In a wheel hub's gearbox, three planet gears turn on pins that must stand still. The part asked for holds those pins, pressed in at 10.03 mm diameter on a 63 mm radius, 120° apart, and keeps them from turning about a fixed axle that offers a hexagon 17.97 mm across flats, its corners turned to 20 mm, and 8.8 mm long, then a 17 mm end with a circlip groove 9.5 mm from the hexagon's start. At peak each pin takes 890 N sideways, 6 mm off the part's inner face, 168 N m in all. The turning cover around it leaves a recess 164 mm across and 13 mm deep, with grease. Production is 20 a year.

The hexagon is the hard spot. Spread over half of each flat, 4.4 mm wide and 8.8 mm long, 168 N m presses with about 330 MPa, above the yield of common aluminium, so the carrier is 42CrMo4 steel.

It is a flat plate, cut from stock left over-thick and ground to 9 mm. That makes it 0.2 mm longer than the hexagon, so the circlip's shim bears on the carrier and not on the axle. Half a millimetre is left for a shim picked to take up the play.

The outline is a triangle with 12 mm corners centred on the pins, which leaves 7 mm of steel round each hole. It reaches 75 mm from the axis, 7 mm clear of the cover. The pins are pressed in with 0.03 mm of interference. The hexagon is broached to 18.00 mm, so the carrier still slides on by hand.

The model, in FreeCAD:

```python
"""Planet carrier. Its inner face, at the start of the axle's hexagon, lies at z = 93; z runs along the axle toward the circlip."""

import math
import FreeCAD as App
import Part
from FreeCAD import Vector

MODULE = 1.5
PINION_TEETH = 24
PLANET_TEETH = 60
PLANETS = 3
PLANET_R = MODULE * (PINION_TEETH + PLANET_TEETH) / 2
AXLE_HEX = 18
CARRIER_Z = 93
CARRIER_T = 9
PIN_D = 10
PIN_LAND = 12


def polar(radius, angle, z=0):
    return Vector(radius * math.cos(math.radians(angle)), radius * math.sin(math.radians(angle)), z)


def circle_of(count, radius, first=0, z=0):
    return [polar(radius, first + 360 * k / count, z) for k in range(count)]


PLANET_PLACES = circle_of(PLANETS, PLANET_R, z=CARRIER_Z)

# Triangular plate, its corners rounded about the planet pins
half = 180 / PLANETS
edges = []
for k, place in enumerate(PLANET_PLACES):
    angle = 360 * k / PLANETS
    start = place + polar(PIN_LAND, angle - half)
    middle = place + polar(PIN_LAND, angle)
    end = place + polar(PIN_LAND, angle + half)
    following = PLANET_PLACES[(k + 1) % PLANETS] + polar(PIN_LAND, angle + half)
    edges.append(Part.Arc(start, middle, end).toShape())
    edges.append(Part.LineSegment(end, following).toShape())
plate = Part.Face(Part.Wire(edges)).extrude(Vector(0, 0, CARRIER_T))

corners = circle_of(6, AXLE_HEX / 2 / math.cos(math.radians(30)), z=CARRIER_Z)
axle_hole = Part.Face(Part.makePolygon(corners + corners[:1])).extrude(Vector(0, 0, CARRIER_T))
pin_holes = [Part.makeCylinder(PIN_D / 2, CARRIER_T, place) for place in PLANET_PLACES]

carrier = plate.cut([axle_hole] + pin_holes)

result = carrier
Part.show(result)
```
